Front shell of a hand-held operator panel for a welding robot, 300 a year. It gets dust, knocks and a palm on its stop button.

Zero is the screen side's plan origin, on the parting plane with the back shell; x right, y up. Both shells share one outline within 310 x 220 mm. The back shell has a tongue round its edge, 1.1 mm wide and 2 mm high, which must press on a 1.5 mm sponge cord. Its 2.9 mm tapping screws arrive at (-118,-60), (-50,-73), (35,-73), (108,-64), (128,8), (136,104), (84,102), (20,75), (-50,75) and (-118,60).

The touch screen's glass, 159.4 x 119.4 mm, is centred at (-11,1); its unit behind is 180 x 136 mm and 16 mm deep. A stop button at (116,98) and a rotary selector at (117,50) have 16 mm necks with an anti-twist key. A flat keypad lies on the face; its 10 mm wide tail goes inside at (102,-48).

A curved, light shell with bosses, grooves and windows can only sensibly be moulded, and as the part the operator holds all day it earns its tool. PC-ABS takes the knocks.

The shell is 24 mm deep, which leaves 21 mm inside for the 16 mm screen unit. The face is 3 mm thick. The side wall is 3.6 mm at the parting, because a 1.5 mm groove runs round its middle and needs about 1 mm on each side. The groove is 3 mm deep: the 2 mm tongue leaves 1 mm for the 1.5 mm cord and squeezes it by a third.

Ten slim bosses with tapered 2.5 mm holes take the tapping screws from behind, so none shows on the front. The bosses are 22 mm high and end inside the face: at 23 mm, two would break out through the rounded edge, by 0.5 mm at (-50,75) and by just under 0.1 mm at (20,75). Their holes are 20 mm deep, which leaves walls of 2.3 mm and a floor of 1 mm behind the 3 mm face; with holes of only 12 mm, the solid roots beyond, nearly 7 mm thick, would leave sink marks in it. Walls have 2° of draft, and the outer edge is rounded by 9 mm for the hand.

The screen's window leaves 0.3 mm all round the glass. The two 16.2 mm holes are notched, so twisting can't turn button or selector in the shell.

The model, in CadQuery:

```python
"""Pendant front."""

import cadquery as cq

KEYWAY = {16: (1.7, 1.7), 22: (3.2, 1.8)}  # IEC 60947-5-1: the notch in a switch's hole, wide and deep
PENDANT_FRONT = 24
PENDANT_WALL = 3
DRAFT = 2
PENDANT_RIM = 3.6
SEAL_CORD = 1.5
SEAL_GROOVE = 3
PENDANT_OUTLINE = [(-134, -87, 32), (134, -87, 30), (143, 24, 14), (131, 36, 5), (142, 54, 12), (133, 72, 6), (156, 104, 20), (128, 130, 30), (70, 118, 50), (26, 83, 40), (-134, 83, 32), (-147, 0, 250)]
SCREEN = (160, 120)
SCREEN_AT = (-11, 1)
KEY_TAIL = (102, -48)
STOP_AT = (116, 98)
SELECTOR_AT = (117, 50)
PENDANT_BOSSES = [(-118, -60), (-50, -73), (35, -73), (108, -64), (128, 8), (136, 104), (84, 102), (20, 75), (-50, 75), (-118, 60)]


def keyed_holes(places, d, notch, depth):
    """For what is worked by twisting. notch: wide and deep."""
    return (
        cq.Workplane(origin=(0, 0, PENDANT_FRONT - depth))
        .pushPoints(places)
        .circle(d / 2)
        .extrude(depth)
        .pushPoints(places)
        .box(notch[0], d / 2 + notch[1], depth, centered=(True, False, False))
    )


def rounded(points):
    """An outline whose corners (u, v, radius) are rounded."""
    face = cq.Face.makeFromWires(cq.Wire.makePolygon([cq.Vector(u, v, 0) for u, v, _ in points], close=True))
    for u, v, radius in points:
        at = cq.Vector(u, v, 0)
        corner = min(face.Vertices(), key=lambda vertex: (vertex.Center() - at).Length)
        face = face.fillet2D(radius, [corner])
    return face.outerWire()


def slab(sides, radius, at):
    """A rounded opening's room, through the face."""
    return (
        cq.Workplane(origin=(*at, PENDANT_FRONT - PENDANT_WALL))
        .rect(*sides)
        .extrude(PENDANT_WALL)
        .edges("|Z")
        .fillet(radius)
    )


def pendant_outline(inset):
    outline = cq.Workplane(obj=rounded(PENDANT_OUTLINE)).toPending()
    return outline.offset2D(-inset) if inset else outline


def pendant_body(depth, edge, hollow=False):
    """One half from the parting to depth, drafted, with its far edge rounded; or the room inside it."""
    return (
        pendant_outline(PENDANT_RIM * hollow)
        .extrude(depth - PENDANT_WALL * hollow, taper=DRAFT)
        .faces(">Z")
        .edges()
        .fillet(edge - PENDANT_RIM * hollow)
    )


def seam_band(wide, high):
    """Round the middle of the side wall, from the parting up."""
    outer = pendant_outline((PENDANT_RIM - wide) / 2).extrude(high)
    return outer.cut(pendant_outline((PENDANT_RIM + wide) / 2).extrude(high))


def boss_cones(r1, r2, height):
    cone = cq.Solid.makeCone(r1, r2, height)
    return cq.Workplane().pushPoints(PENDANT_BOSSES).eachpoint(lambda loc: cone.moved(loc))


PENDANT_EDGE = 9


def make_pendant_front():
    return (
        pendant_body(PENDANT_FRONT, PENDANT_EDGE)
        .cut(pendant_body(PENDANT_FRONT, PENDANT_EDGE, True))
        .cut(seam_band(SEAL_CORD, SEAL_GROOVE))
        .union(boss_cones(3, 3.4, PENDANT_FRONT - 2))  # ends inside the face, under the rounded edge
        .cut(boss_cones(1.25, 1.08, 20))  # cored almost to the face, against sink marks
        .cut(slab(SCREEN, 2, SCREEN_AT))
        .cut(keyed_holes([STOP_AT, SELECTOR_AT], 16.2, KEYWAY[16], PENDANT_WALL))
        .cut(slab((2, 14), 0.9, KEY_TAIL))
    )


result = make_pendant_front()
```
